- Stops a robot's battery from rattling under the strap that holds it down.
- Battery: steel case, flat top 220 × 150 mm, 16.5 kg.
- Strap: 60 mm wide, across the middle of the top. Its flat underside is 218 mm long and lies 3.4 mm above the battery, or up to 1 mm more when sizes add up badly.
- The pad must press on the battery over that whole range without straining the strap.
- It must stay with the strap when that is lifted off to change the battery.
- Indoors, constant light vibration.
- Yearly number: 300.

Soft closed-cell foam suits a gap that varies: it follows the battery without much force and doesn't soak up moisture.

At 5 mm thick, the pad is squeezed 1.6 mm in the nominal gap, about a third. If the gap grows by 1 mm, 0.6 mm of squeeze is left, so the battery is still held. A 3 mm pad would already lie loose in the nominal gap.

The pad is 200 × 56 mm. That is 2 mm inside the strap's edges on each side, so the foam isn't rubbed where it would stick out, and 9 mm short of the strap's bends at each end. The corners are rounded to 4 mm, since sharp ones lift first.

A steel-rule die cuts it from sheet. It is glued to the strap and comes away with it.

CAD program (CadQuery, mm):

```python
"""Battery pad."""

import cadquery as cq

BATTERY = (220, 150, 205)
STRAP_W = 60

PAD_T = 5


def make_battery_pad():
    return (
        cq.Workplane("XY")
        .rect(BATTERY[0] - 20, STRAP_W - 4)
        .extrude(PAD_T)
        .edges("|Z")
        .fillet(4)
    )


result = make_battery_pad()
```
